The rear of a tilting camera head needs a removable closure that also carries the camera and two spotlights. Datum: the tilt axis, mid-width; x forward, z up.

- Head: rear face at x = −9, 42 mm wide, top at z = 50, belly an arc down to z = −5. Its O-ring lies in that face round a room 27 mm wide. M2.5 threads at y ±18.6, z 13 and 35.
- Camera stack: two spacers with M2.5 studs, 6 mm long, at z 8 and 40, seated at x = −13.
- Spotlights: M14 × 1 tails, 6 mm long, at y ±16, z 59.7; their 21 mm shoulders seat at x = −9.
- At 90° up the belly, carried on behind the head, must rest in a fixed cradle that begins 16 mm behind the axis: about 50 N.
- Water at 0.3 MPa; 60 a year.

Camera, lights and closure share one piece, so the whole inside draws out on the lid. I mill it from 6061 and anodise it, since it sits on stainless steel in water.

The body repeats the head's outline from x = −9 to −24. That depth gives the belly its length in the cradle. It also lets the spacers' threads, 7 mm deep from the floor of a 4 mm pocket, end some 3 mm short of the outside, so no screw hole can leak.

Water presses the lid on with about 470 N, so four M2.5 screws are enough. Notches at the sides bring their heads down to 5 mm of grip.

Above, one broad ear holds both lights. It is 6 mm thick, the length of their tails, and rounded to their 21 mm shoulders. Its front is flush with the sealing face, so both are cut in one setting. The rear edges are chamfered 2 mm.

CAD program (FreeCAD, mm):

```python
"""Head lid. Closes the head, carries its insides on standoffs, and the spotlights in one broad ear."""

import math
import FreeCAD as App
import Part
from FreeCAD import Vector

X = Vector(1, 0, 0)
PITCH = {2: 0.4, 2.5: 0.45, 3: 0.5, 4: 0.7, 5: 0.8}
CLEAR = {2: 2.4, 2.5: 2.9, 3: 3.4, 4: 4.5, 5: 5.5}  # ISO 273 medium
HEAD_W, HEAD_BOTTOM, HEAD_CHINE, HEAD_TOP, HEAD_CORNER = 42, -5, 8, 50, 12
HEAD_Y = HEAD_W / 2
BELLY_R = (HEAD_Y ** 2 + (HEAD_CHINE - HEAD_BOTTOM) ** 2) / (2 * (HEAD_CHINE - HEAD_BOTTOM))
SHELL_REAR = -9
LID_REAR = -24
HEAD_ROOM_W = 27
HEAD_WALL = 4.1
HEAD_ROOM_R = 6.5
LENS_Z = 24
LID_SCREWS = [(y, LENS_Z + z) for y in (18.6, -18.6) for z in (11, -11)]
LID_GRIP = 5
LID_POCKET, LID_NOTCH_W, LID_EAR_T, LID_CHAMFER = 4, 6, 6, 2
STANDOFF_Z = 16
STANDOFF_STUD = 6
SPOT_Y = 16
SPOT_Z = 59.7
BARREL_D = 21
TAIL_D = 14


def on_x(x, points):
    return [Vector(x, y, z) for y, z in points]


def blind(at, d, depth):
    """A drill that enters at a point and runs toward -X."""
    return Part.makeCylinder(d / 2, depth, at, -X)


def tapped(at, d, depth):
    """A blind thread, drilled two pitches deeper."""
    return [blind(at, d, depth), blind(at, d - PITCH[d], depth + 2 * PITCH[d])]


def slot(at, spacing, d, depth):
    """A slot along Y, centred on a point; it extrudes toward +X."""
    h, r = spacing / 2, d / 2
    a, b, c, e = [at + Vector(0, y, z) for y, z in ((-h, -r), (h, -r), (h, r), (-h, r))]
    edges = [
        Part.LineSegment(a, b).toShape(),
        Part.Arc(b, at + Vector(0, h + r, 0), c).toShape(),
        Part.LineSegment(c, e).toShape(),
        Part.Arc(e, at + Vector(0, -h - r, 0), a).toShape(),
    ]
    return Part.Face(Part.Wire(edges)).extrude(X * depth)


def bellied(x, half, bottom, chine, top, depth):
    """A straight-sided block with a round belly; it extrudes toward +X."""
    points = on_x(x, [(half, chine), (half, top), (-half, top), (-half, chine)])
    belly = Part.Arc(points[-1], Vector(x, 0, bottom), points[0]).toShape()
    return Part.Face(Part.Wire(Part.makePolygon(points).Edges + [belly])).extrude(X * depth)


def long_edges(shape):
    """The edges that run along X."""
    return [e for e in shape.Edges if e.BoundBox.XLength > 1]


def head_outline():
    s = bellied(LID_REAR, HEAD_Y, HEAD_BOTTOM, HEAD_CHINE, HEAD_TOP, SHELL_REAR - LID_REAR)
    return s.makeFillet(HEAD_CORNER, [e for e in long_edges(s) if e.CenterOfMass.z > HEAD_TOP - 0.01])


def head_room():
    half, r = HEAD_ROOM_W / 2, BELLY_R - HEAD_WALL
    chine = HEAD_BOTTOM + BELLY_R - math.sqrt(r ** 2 - half ** 2)
    s = bellied(SHELL_REAR - LID_POCKET, half, HEAD_BOTTOM + HEAD_WALL, chine, HEAD_TOP - HEAD_WALL, LID_POCKET)
    return s.makeFillet(HEAD_ROOM_R, long_edges(s))


SPOTS = [(-SPOT_Y, SPOT_Z), (SPOT_Y, SPOT_Z)]
STANDOFFS = [(0, LENS_Z + STANDOFF_Z), (0, LENS_Z - STANDOFF_Z)]


def lid_notches():
    centres = [(y + math.copysign(LID_NOTCH_W / 2, y), z) for y, z in LID_SCREWS]
    return [slot(at, LID_NOTCH_W, LID_NOTCH_W, SHELL_REAR - LID_GRIP - LID_REAR) for at in on_x(LID_REAR, centres)]


ear_x = SHELL_REAR - LID_EAR_T
ears = slot(Vector(ear_x, 0, SPOT_Z), 2 * SPOT_Y, BARREL_D, LID_EAR_T)
ears = ears.fuse(Part.makeBox(LID_EAR_T, HEAD_W, SPOT_Z - LENS_Z, Vector(ear_x, -HEAD_Y, LENS_Z))).removeSplitter()
ears = ears.makeFillet(7, [
    e for e in long_edges(ears)
    if abs(abs(e.CenterOfMass.y) - HEAD_Y) < 0.01 and e.CenterOfMass.z > LENS_Z + 1
])

lid = head_outline()
lid = lid.makeChamfer(LID_CHAMFER, [e for e in lid.Edges if e.CenterOfMass.x < LID_REAR + 0.01])
lid = lid.fuse(ears).removeSplitter()

cuts = [head_room()] + lid_notches()
cuts += [blind(at, CLEAR[2.5], SHELL_REAR - LID_REAR) for at in on_x(SHELL_REAR, LID_SCREWS)]
cuts += [blind(at, TAIL_D, LID_EAR_T) for at in on_x(SHELL_REAR, SPOTS)]
for at in on_x(SHELL_REAR - LID_POCKET, STANDOFFS):
    cuts += tapped(at, 2.5, STANDOFF_STUD + 1)
for tool in cuts:
    lid = lid.cut(tool)

result = lid.removeSplitter()
Part.show(result)
```
